One bar ties the two legs of a therapy trainer together and sets their position. Datum: floor under the middle of the swing axis; x sideways, y rearward, z up.

At z 195 the legs' inner faces stand 453 mm apart at y 50 and 417 at y 180, and lean with the legs' 10.5° rake. Each has clearance for M8 screws along x at (y, z) 46/167, 79/209, 118/171 and 171/178, and 6 mm dowel holes at 60/187 and 159/224. Leads cross from leg to leg at 124/204 through 24 mm grommets.

On top, at z 231, sit two M24 x 1.5 sockets at x ±119, y 120. A mast lug is held by M6 screws at x ±17, y 145 and 173, with a 12 mm lead hole at y 157. The lug pulls up to 800 N upward and 620 N rearward. Build 300 a year.

The bar needs a closed, stiff section, a way for leads and threads in its ends. An extrusion in 6063-T6 gives all three at once, and 800 N at mid-span bends it with only about 90 N m.

The section is 150 mm deep and 76 high, with 3.5 mm walls. Its deck is 7 mm thick, which holds seven turns of the M6 threads. The sockets' stems are relieved for 2.5 mm under their collars, so only three turns of their M24 x 1.5 threads engage. Four screw ports run the whole length at the core size of M8, so the ends only need tapping, 25 mm deep.

The screws clamp but don't locate. That is left to two 6 mm dowels in each end, reamed 13 mm deep in bosses of their own.

The end faces set how the legs stand, so both mitres are milled in one set-up after sawing. Anodising then protects the bar against disinfectant.

The model, in CadQuery:

```python
"""Crossbar, drawn in side view: the part's x, y and z are the datum's y, z and x, from the same origin."""

import math
import cadquery as cq

FOOT_PIN = (160, 259)  # y and z of the pin in the mast lug
LEG_FOOT = (289, 29, 43)  # middle of the front face, on the foot
RAKE, TOE = 10.5, 8
LEG_HALF = 55
LEG_T = 3
CROSSBAR_ROUNDS = [((46, 167), 12), ((102, 195), 36), ((177, 224), 7), ((169, 182), 15)]
CROSSBAR_TOP, CROSSBAR_WALL, CROSSBAR_DECK = 231, 3.5, 7
CROSSBAR_PORTS = [(46, 167), (79, 209), (118, 171), (171, 178)]
CROSSBAR_DOWELS, DOWEL, DOWEL_IN = [(60, 187), (159, 224)], (6, 20), 13  # they set each leg on its mitre
PARK_AT = (119, 120)
LUG_SCREWS, LUG_WAY = [(-15, -17), (-15, 17), (13, -17), (13, 17)], -3
CABLE_GRIP = (5, 12, 12)


def sin(angle):
    return math.sin(math.radians(angle))


def cos(angle):
    return math.cos(math.radians(angle))


def polar(r, angle, centre=(0, 0)):
    return (centre[0] + r * cos(angle), centre[1] + r * sin(angle))


LEG_OUT = (cos(TOE), sin(TOE) * cos(RAKE), sin(TOE) * sin(RAKE))  # square to the right leg's web, in the datum


def on_web(y, z):
    """The datum's x where the line along x through y and z meets the inside of the right leg's web."""
    rise = LEG_OUT[1] * (y - LEG_FOOT[1]) + LEG_OUT[2] * (z - LEG_FOOT[2])
    return LEG_FOOT[0] - (LEG_HALF - LEG_T + rise) / LEG_OUT[0]


def mitre_point(y, z):
    """The datum's x where the line along x through y and z leaves the crossbar's right end."""
    return on_web(y, z) - LEG_T / LEG_OUT[0]


def tangents(circles):
    """The straight runs round circles (centre, radius) taken anticlockwise."""
    runs = []
    for (a, ra), (b, rb) in zip(circles, circles[1:] + circles[:1]):
        out = math.degrees(math.atan2(b[1] - a[1], b[0] - a[0]) - math.acos((ra - rb) / math.dist(a, b)))
        runs.append((polar(ra, out, a), polar(rb, out, b), out))
    return runs


def wrap(circles):
    """The outline of a band that is drawn round circles."""
    runs = tangents(circles)
    outline = cq.Workplane("XY").moveTo(*runs[-1][1])
    for (centre, r), before, after in zip(circles, runs[-1:] + runs, runs):
        turn = (after[2] - before[2]) % 360
        outline = outline.threePointArc(polar(r, before[2] + turn / 2, centre), after[0]).lineTo(*after[1])
    return outline.close()


def rods(points, r):
    """Round bars along the whole crossbar."""
    return cq.Workplane("XY").pushPoints(points).circle(r).extrude(LEG_FOOT[0], both=True)


inner = [(c, r - CROSSBAR_WALL) for c, r in CROSSBAR_ROUNDS]
deck = (
    cq.Workplane("XY")
    .center(0, CROSSBAR_TOP - CROSSBAR_DECK + 10)
    .rect(600, 20)
    .extrude(LEG_FOOT[0], both=True)
)
room = (
    wrap(inner[::-1])
    .extrude(LEG_FOOT[0], both=True)
    .cut(deck)
    .cut(rods(CROSSBAR_PORTS, 9))
    .cut(rods(CROSSBAR_DOWELS, DOWEL[0] + 1))
)
bar = (
    wrap(CROSSBAR_ROUNDS[::-1])
    .extrude(LEG_FOOT[0], both=True)
    .cut(room)
    .cut(rods(CROSSBAR_PORTS, 3.4))  # screw ports at the core size of M8
)

for side in (1, -1):
    mitre = cq.Plane(
        (110, 190, side * mitre_point(110, 190)),
        (LEG_OUT[2], -LEG_OUT[1], 0),
        (LEG_OUT[1], LEG_OUT[2], side * LEG_OUT[0]),
    )
    bar = bar.cut(cq.Workplane(mitre).rect(600, 600).extrude(200))
    for port in CROSSBAR_PORTS:
        end = on_web(*port)
        bar = bar.cut(cq.Workplane("XY", origin=(*port, side * end)).circle(4).extrude(-side * 28))
    for dowel in CROSSBAR_DOWELS:
        end = mitre_point(*dowel) + 1
        bar = bar.cut(
            cq.Workplane("XY", origin=(*dowel, side * end)).circle(DOWEL[0] / 2).extrude(-side * (DOWEL_IN + 1))
        )

deck_top = cq.Workplane("ZX", origin=(0, CROSSBAR_TOP, 0))  # x is the part's z, y is its x
bar = (
    bar.copyWorkplane(deck_top)
    .pushPoints([(k * PARK_AT[0], PARK_AT[1]) for k in (-1, 1)])
    .hole(24, CROSSBAR_DECK + 1)
    .copyWorkplane(deck_top)
    .pushPoints([(x, FOOT_PIN[0] + y) for y, x in LUG_SCREWS])
    .hole(6, CROSSBAR_DECK + 1)
    .copyWorkplane(deck_top)
    .pushPoints([(0, FOOT_PIN[0] + LUG_WAY)])
    .hole(CABLE_GRIP[1], CROSSBAR_DECK + 2 * DOWEL[0])
)

result = bar
```
